Body of a robot's strongest joint, with a side port to the next link. Datum: where drive axis z (cap upward) meets port axis x; angles run from x.

- Gear: Ø86, seat z −32.5, twelve M3 on Ø79 from 15°. A Ø89 ring turns 1.3 deep in the mouth at −62.
- Seal carrier: Ø71 × 4, from −32.3.
- Stator: Ø60, −23 to −5; windings 4.5 beyond each end; three leads go out at 22° from the one at the cap end.
- Bearing: Ø32 × 7, from 0.5.
- Next link: spigot Ø79.96 × 9 from x 50.5, twelve radial M3 at x 54.54 from 15° off +z, Ø2.5 pin at x 57 toward +z.
- Circuit board: three M3 on Ø74 from 60°, z 18.6.
- Brake pin: Ø4, radius 33.5, 155°; spring foot at −12.8. Keeper: M3, radius 34.4, 142.9°, seat 3.9.
- Cap: Ø93 rim, crossing z 31, rising 20° toward the port.

Load 56 N m; splashes; 4,000 a year.

Gear, stator and bearing must share one axis, while the port and the board's mounts make the shape awkward to mill. At 4,000 a year I die-cast it in A380 with three slides: from the mouth, the cap and the port. Draft is 1.2°, and machined faces carry 0.6 mm of stock. The seats for gear, seal, stator and bearing are then bored in one chucking.

Strength is no problem. The port's collar, Ø87 over Ø80, sees about 4 MPa at 56 N m with its screw holes taken off. So the barrel wall is a nominal 2.5 mm, and 3.5 mm round the gear.

A 6 mm bulkhead takes the gear screws. Above it stands a can with a 2.5 mm wall for the stator, tied to the barrel by three ribs that also carry the board's posts. A boss on the can guides the brake pin and takes its keeper.

The sloped rim opens the side away from the port, where the board is easiest to reach.

CAD program (FreeCAD, mm):

```python
"""Large housing."""

import FreeCAD as App
import Part
from FreeCAD import Vector
from math import cos, degrees, hypot, radians, sin, tan

LEAD_IN = 0.5
EDGE = 0.3
BEARING_PLAY = 0.02  # H7 in the bore
BOND = 0.04  # play of a bonded seat
STOCK = 0.6  # on the machined faces of die castings
DRAFT = 1.2
TAPER = 2 * tan(radians(DRAFT))
PITCH = {2: 0.4, 2.5: 0.45, 3: 0.5, 4: 0.7, 5: 0.8, 6: 1}
CLEARANCE = {2: 2.4, 2.5: 2.9, 3: 3.4, 4: 4.5, 5: 5.5, 6: 6.6}
SUNK_HEAD = {2.5: (5.6, 1.5), 3: (6.72, 2), 4: (8.96, 2.5)}  # diameter, key
SUNK_BY = 0.2
KEY_PIN = (2.5, 6, 2.5)  # diameter, length, below the end of a collar; it clocks each connection
KEY_SLOT = (KEY_PIN[0] + 0.02, KEY_PIN[2] + 0.5)  # wide, deep to the centre of its round end
COLLAR_LAP = 1.5  # a collar reaches so far into the mouth of the joint before it
SLIDE_RING_WALL = 1
BULKHEAD = 6
DECK = 3
CAN_WALL = 2.5
RIB = 6.8
POST_ANGLES = (60, 180, 300)
LEAD_ANGLE = 22
LEAD_NOTCH = 7
SEAL_SUNK = 0.2  # the seal plate stays clear of the gear's flange
FRICTION_WASHER = 0.8
NUT_HEIGHT = 3.5
STAR_THICK = 1.5
KEEPER = (4, 6, 1.3, 3, 4)  # shoulder screw over the brake pin: shoulder, head, its height, thread, its length
KEEPER_APART = (7.2, 0.9)  # from the pin, round the axis and outward: its head stays 1.1 outside the circle of the star's tips
BRAKE_BOSS = (6.6, 13.5, 1)  # on the motor can, for pin and keeper: thick, wide, above the deck
PIN_D = 4
PIN_STEM = 14
PIN_HEAD = 2
BRAKE_GAP = 1  # under the star, with the brake free
SPRING_FITTED = 6
READER = (4, 4, 1.5)
READER_GAP = 0.5
BOARD_THICK = 1.6
SPACER_STUD = 6


class Size:
    """One joint size. The origin is where the side port's axis (+x) meets the joint's; +z points to the cap."""

    d, port, out, neck, band, blend, rim, slope = 93, 91, 62, 50.5, 7.5, 10, 31, 20
    top, post_r, screw = 55.5, 37, 3
    wall, collar, spigot, ring_screws = 2.5, 87, 80, 12
    gear_d, hat, race_width, spline_width = 86, 3, 16, 9.5
    gear_circle, gear_screws, gear_start = 79, 12, 15
    motor, stack, winding = 60, 18, 4.5
    bearing_d, bearing_width = 32, 7
    seal, seal_plate, brake_angle = (28, 35, 4), 71, 155

    def __init__(s):
        s.collar_height = s.band + COLLAR_LAP
        s.ring_z = s.band - SUNK_HEAD[s.screw][0] / 2 - 0.1
        s.mouth = s.collar + 2 * SLIDE_RING_WALL + 0.4
        s.gear_face = -s.out + 0.5
        s.gear_seat = s.gear_face + s.spline_width + 0.5 + s.race_width + s.hat
        s.stack_bottom = s.gear_seat + s.seal[2] + 1 + s.winding
        s.stack_top = s.stack_bottom + s.stack
        s.roof = s.stack_top + s.winding + 1
        s.deck = s.roof + DECK
        s.bearing_seat = s.roof + s.bearing_width
        s.hub_top = s.bearing_seat + 2
        s.star = s.hub_top + 0.7
        s.star_top = s.star + STAR_THICK
        s.clutch_top = s.star_top + FRICTION_WASHER
        s.nut = s.clutch_top + 0.6
        s.shaft_end = s.nut + NUT_HEIGHT
        s.board = s.shaft_end + READER_GAP + READER[2]
        s.brake_r = s.motor / 2 + 3.5
        s.keeper_r = s.brake_r + KEEPER_APART[1]
        s.keeper_angle = s.brake_angle - degrees(2 * KEEPER_APART[0] / (s.brake_r + s.keeper_r))
        s.boss_top = s.deck + BRAKE_BOSS[2]
        s.keeper_seat = s.boss_top - STOCK
        s.pin_top = s.star - BRAKE_GAP
        s.spring_seat = s.pin_top - PIN_HEAD - PIN_STEM - SPRING_FITTED
        s.guide_end = s.spring_seat + SPRING_FITTED - 2


LARGE = Size()


def polar(r, angle, z=0):
    return Vector(r * cos(radians(angle)), r * sin(radians(angle)), z)


def spaced(count, start=0):
    return [start + k * 360 / count for k in range(count)]


def corners(section):
    """(radius, z) of a closed turned section of (diameter, z) or (diameter, z, chamfer) points."""
    plain = [(p[0] / 2, p[1]) for p in section]
    points = []
    for k, (r, z) in enumerate(plain):
        if len(section[k]) == 2:
            points.append((r, z))
            continue
        for r1, z1 in (plain[k - 1], plain[(k + 1) % len(plain)]):
            part = section[k][2] / hypot(r1 - r, z1 - z)
            points.append((r + (r1 - r) * part, z + (z1 - z) * part))
    return points


def turned(section, seam=0):
    points = [polar(r, seam, z) for r, z in corners(section)]
    face = Part.Face(Part.makePolygon(points + [points[0]]))
    return face.revolve(Vector(0, 0, 0), Vector(0, 0, 1), 360)


def outline(x0, x1, wide, z, r=0):
    """A rectangle along x, with round corners if r is given."""
    y = wide / 2
    if not r:
        return Part.makePolygon([Vector(x1, y, z), Vector(x0, y, z), Vector(x0, -y, z), Vector(x1, -y, z), Vector(x1, y, z)])
    centres = [Vector(x1 - r, y - r, z), Vector(x0 + r, y - r, z), Vector(x0 + r, r - y, z), Vector(x1 - r, r - y, z)]
    arcs = [[c + polar(r, 90 * k + a) for a in (0, 45, 90)] for k, c in enumerate(centres)]
    edges = []
    for k, arc in enumerate(arcs):
        edges.append(Part.Arc(*arc).toShape())
        edges.append(Part.LineSegment(arc[2], arcs[(k + 1) % 4][0]).toShape())
    return Part.Wire(edges)


def drafted(x0, x1, wide, z0, z1, angle, r=0, draft=DRAFT):
    """A block that widens from z0 to z1, turned to its angle round the axis."""
    grow = abs(z1 - z0) * tan(radians(draft))
    start = outline(x0, x1, wide, z0, r)
    end = outline(x0 - grow, x1 + grow, wide + 2 * grow, z1, r + grow if r else 0)
    return Part.makeLoft([start, end], True, True).rotated(Vector(0, 0, 0), Vector(0, 0, 1), angle)


def blind_hole(d, depth, drill_d, drill_depth):
    """A tapped or reamed hole from z = 0 downward, with the drilled hole beyond it."""
    point = drill_d / 2 / tan(radians(59))
    return turned([(0, -drill_depth - point), (drill_d, -drill_depth), (drill_d, -depth), (d, -depth), (d, 1), (0, 1)])


def tap_depths(d, reach):
    """Depths of the thread and of the drilled hole for a screw that reaches so far in."""
    return round(reach + 1.7 * PITCH[d], 1), round(reach + 3.5 * PITCH[d], 1)


def tapped(d, reach):
    thread, drilled = tap_depths(d, reach)
    return blind_hole(d, thread, d - PITCH[d], drilled)


def countersunk(d, depth):
    head, hole = SUNK_HEAD[d][0] + 2 * SUNK_BY, CLEARANCE[d]
    return turned([(0, -depth), (hole, -depth), (hole, (hole - head) / 2), (head + 2, 1), (0, 1)])


def frame(origin, z, x):
    return App.Placement(origin, App.Rotation(x, z.cross(x), z, "ZXY"))


def placed(shape, place):
    return shape.transformed(place.toMatrix())


def radial(r, angle, z):
    """A place on a cylinder whose z points outward."""
    return frame(polar(r, angle, z), polar(1, angle), Vector(0, 0, 1))


def ring_angles(s):
    return spaced(s.ring_screws, 180 / s.ring_screws)


def ring_places(s, d, z):
    return [radial(d / 2, a, z) for a in ring_angles(s)]


def collar_section(s):
    """From the shoulder on z = 0 over the collar and down its bore."""
    return [(s.collar, 0), (s.collar, s.collar_height, EDGE), (s.spigot, s.collar_height, LEAD_IN), (s.spigot, -0.5)]


def collar_cast(s):
    high, d = s.collar_height + STOCK, s.collar + 2 * STOCK
    return turned([(0, 0), (d + high * TAPER, 0), (d, high), (0, high)])


def collar_cut(s):
    """What the lathe takes off a cast collar."""
    return turned([(s.d + 20, 0), *collar_section(s), (s.spigot - 4, -2.5), (0, -2.5), (0, 15), (s.d + 20, 15)])


def collar_core(s, depth):
    top, d = s.collar_height + STOCK + 1, s.spigot - 2 * STOCK
    return turned([(0, -depth), (d - (top + depth) * TAPER, -depth), (d, top), (0, top)])


def collar_holes(s, at, key=0):
    """The countersunk holes, and at the angle "key" the open slot for the spigot's pin."""
    hole, (wide, deep) = countersunk(s.screw, (s.collar - s.spigot) / 2 + 1), KEY_SLOT
    sides = Part.makePolygon([Vector(-deep, wide / 2, 0), Vector(deep, wide / 2, 0),
                              Vector(deep, -wide / 2, 0), Vector(-deep, -wide / 2, 0)])
    end = Part.Arc(Vector(-deep, -wide / 2, 0), Vector(-deep - wide / 2, 0, 0), Vector(-deep, wide / 2, 0)).toShape()
    slot = Part.Face(Part.Wire(sides.Edges + [end])).extrude(Vector(0, 0, (s.collar - s.spigot) / 2 + 2))
    return [placed(slot, at * radial(s.spigot / 2 - 1, key, s.collar_height)),
            *[placed(hole, at * place) for place in ring_places(s, s.collar, s.ring_z)]]


def port_frame(neck):
    return frame(Vector(neck, 0, 0), Vector(1, 0, 0), Vector(0, 0, 1))


def board_posts(s):
    """As cast"""
    post = turned([(0, s.deck), (2 * s.screw + 0.7, s.deck), (2 * s.screw, s.board + STOCK), (0, s.board + STOCK)])
    return [post.translated(polar(s.post_r, a)) for a in POST_ANGLES]


def housing_outside(s, neck):
    """The blended T with its machining stock."""
    barrel = Part.makeCylinder(s.d / 2, 2 * s.d, Vector(0, 0, -s.d)).rotated(Vector(0, 0, 0), Vector(0, 0, 1), 180)
    tee = barrel.fuse(Part.makeCylinder(s.port / 2, s.d, Vector(0, 0, 0), Vector(1, 0, 0)))
    tee = tee.makeFillet(s.blend, [e for e in tee.Edges if not isinstance(e.Curve, (Part.Line, Part.Circle))])
    # the rim rises toward the side port
    x0, x1, low, rise = -s.d, neck + STOCK, -s.out - STOCK, tan(radians(s.slope))
    limits = Part.makePolygon([Vector(x0, -s.d, low), Vector(x1, -s.d, low), Vector(x1, -s.d, s.rim + x1 * rise),
                               Vector(x0, -s.d, s.rim + x0 * rise), Vector(x0, -s.d, low)])
    tee = tee.common(Part.Face(limits).extrude(Vector(0, 2 * s.d, 0)))
    return tee.fuse(placed(collar_cast(s), port_frame(neck)))


def barrel_bore(s, z):
    return s.d - 2 * s.wall - (s.rim + 5 - z) * TAPER


def cap_core(s):
    """The room round and above the motor can, less ribs and bosses"""
    floor, can, hub = s.gear_seat + BULKHEAD, s.motor + 2 * CAN_WALL, s.bearing_d + 2 * CAN_WALL
    room = turned([(0, s.hub_top), (hub, s.hub_top, 0.8), (hub + 0.6, s.deck, 0.8), (can, s.deck),
                   (can + (s.deck - floor) * TAPER, floor, 0.6), (barrel_bore(s, floor), floor),
                   (barrel_bore(s, s.top), s.top), (0, s.top)], 180)
    ribs = [drafted(s.motor / 2, s.d / 2, RIB, s.deck, floor - 1, a) for a in POST_ANGLES]
    boss = drafted(s.motor / 2 - 2, s.motor / 2 + BRAKE_BOSS[0], BRAKE_BOSS[1], s.boss_top, floor - 1,
                   (s.brake_angle + s.keeper_angle) / 2, BRAKE_BOSS[0] / 2)
    # webs from the posts to the wall
    webs = [drafted(s.post_r, s.d / 2, 2 * s.screw - 0.6, s.board - 1, s.deck - 1, a) for a in POST_ANGLES]
    for block in (*ribs, boss, *webs):
        room = room.cut(block)
    # way out for the motor leads
    notch = drafted(s.motor / 2 - 4.5, s.motor / 2 + 4.5, LEAD_NOTCH, s.stack_top + 0.5, s.deck + 1.5,
                    LEAD_ANGLE, 1, 2 * DRAFT)
    return room.fuse(notch).removeSplitter()


def port_core(s, neck):
    """The side opening; the wall round the gear stays"""
    floor = s.gear_seat + BULKHEAD
    core = placed(collar_core(s, neck), port_frame(neck))
    return core.cut(turned([(0, -s.out), (s.d - 0.4, -s.out), (s.d - 0.4, floor - 2), (barrel_bore(s, floor), floor),
                            (barrel_bore(s, s.top), s.top), (0, s.top)], 180))


def housing_bore(s):
    """From the mouth inward: gear, seal plate, stator, end windings, rear bearing"""
    plate, bearing = s.gear_seat + SEAL_SUNK + s.seal[2], s.bearing_d + BEARING_PLAY
    return [(s.mouth, -s.out, EDGE), (s.mouth, -s.out + 4), (s.gear_d, -s.out + 6), (s.gear_d, s.gear_seat),
            (s.seal_plate, s.gear_seat, EDGE), (s.seal_plate, plate), (s.motor + BOND, plate, LEAD_IN), (s.motor + BOND, s.stack_top),
            (s.motor - 2, s.stack_top), (s.motor - 2, s.roof), (bearing, s.roof, EDGE), (bearing, s.bearing_seat),
            (s.bearing_d - 4, s.bearing_seat), (s.bearing_d - 4, s.hub_top + 1)]


def gear_angles(s):
    return spaced(s.gear_screws, s.gear_start)


s = LARGE
neck = s.neck

housing = housing_outside(s, neck)
for core in (cap_core(s), port_core(s, neck)):
    housing = housing.cut(core)
housing = housing.fuse(board_posts(s)).removeSplitter()
housing = housing.cut(turned([(0, -s.out - 2), (s.d + 1, -s.out - 2), (s.d + 1, -s.out + 0.9), (s.d - 0.8, -s.out),
                              *housing_bore(s), (0, s.hub_top + 1)]))
housing = housing.cut(placed(collar_cut(s), port_frame(neck)))
housing = housing.cut(collar_holes(s, port_frame(neck)))
housing = housing.cut([Part.makeCylinder(s.screw / 2, BULKHEAD + 2, polar(s.gear_circle / 2, a, s.gear_seat - 1))
                       for a in gear_angles(s)])
housing = housing.cut([Part.makeCylinder(s.screw + 0.3, 2, polar(s.post_r, a, s.board)) for a in POST_ANGLES])
housing = housing.cut([tapped(s.screw, SPACER_STUD - BOARD_THICK).translated(polar(s.post_r, a, s.board))
                       for a in POST_ANGLES])
guide = [(0, s.spring_seat), (PIN_D - 0.2, s.spring_seat), (PIN_D - 0.2, s.guide_end), (PIN_D, s.guide_end),
         (PIN_D, s.boss_top + 1), (0, s.boss_top + 1)]
housing = housing.cut(turned(guide).translated(polar(s.brake_r, s.brake_angle)))
keeper = polar(s.keeper_r, s.keeper_angle, s.keeper_seat)
housing = housing.cut(Part.makeCylinder(KEEPER[0] / 2 + 0.1, STOCK + 1, keeper))
housing = housing.cut(tapped(*KEEPER[3:]).translated(keeper))

result = housing
Part.show(result)
```
